A hinged oval case needs a neck to centre its lid and block dust. Take the body's rim as height zero.

- The body's bore has a radius of 32.5 mm about two end centres 55 mm apart.
- Washers on that bore reach up to 6.5 mm below the rim.
- The lid's bore is 33.2 mm in radius, from the rim up. From 6 mm up, a lining narrows it to 32.7 mm.
- The lid swings about a line at rim height, 37.1 mm behind the case's middle.
- A lens unit 60 mm wide passes through, and should have no more than 2 mm of play.

The lid's weight and any load on it rest on the rim, so the neck only guides. It is handled at every opening, 10,000 in all. We build 5,000 cases a year.

The neck is brushed by the lid and by lenses, so I make it of leather, which keeps a clean edge where board would fray. A thickness of 2 mm leaves a mouth 61 mm wide, with 1 mm of play for the lens unit.

It stands 5 mm above the rim, 1 mm short of the lid's lining. The swing sets the limit. The lid's front inner edge moves at 70.3 mm from the hinge line, and the neck's top corner lies at √(69.6² + 5²) = 69.8 mm, which leaves 0.5 mm. A neck 10 mm tall would touch.

Below the rim it reaches 6 mm down, all of it gluing surface, and stops 0.5 mm above the washers. It is a plain strip 11 mm tall, cut on a steel-rule die, wrapped on an oval mandrel and butted at the rear.

CAD program (OpenSCAD, mm):

```openscad
// Collar. The case stands on z = 0, so its rim is at z = JOINT.

$fn = 192;

SPAN = 55;
RADIUS = 35;
JOINT = 53;  // where the lid lands on the body
SEAM = 0.25;  // gap of a butt seam
REAR_SEAM = [0, -1];  // x and side
HIDE = 1.5;
THICK_HIDE = 2;
CARD = 1;
NECK = 5;
NECK_LAP = 6;
CORE_R = RADIUS - HIDE;
BORE_R = CORE_R - CARD;

module oval(r) {
    hull()
        for (x = [-SPAN / 2, SPAN / 2])
            translate([x, 0]) circle(r);
}

// A strip wrapped round the oval, its ends butted.
module sleeve(r, thick, z0, z1, seam) {
    translate([0, 0, z0])
        linear_extrude(z1 - z0)
            difference() {
                oval(r);
                oval(r - thick);
                translate([seam[0], seam[1] * r])
                    square([SEAM, r], center = true);
            }
}

sleeve(BORE_R, THICK_HIDE, JOINT - NECK_LAP, JOINT + NECK, REAR_SEAM);
```
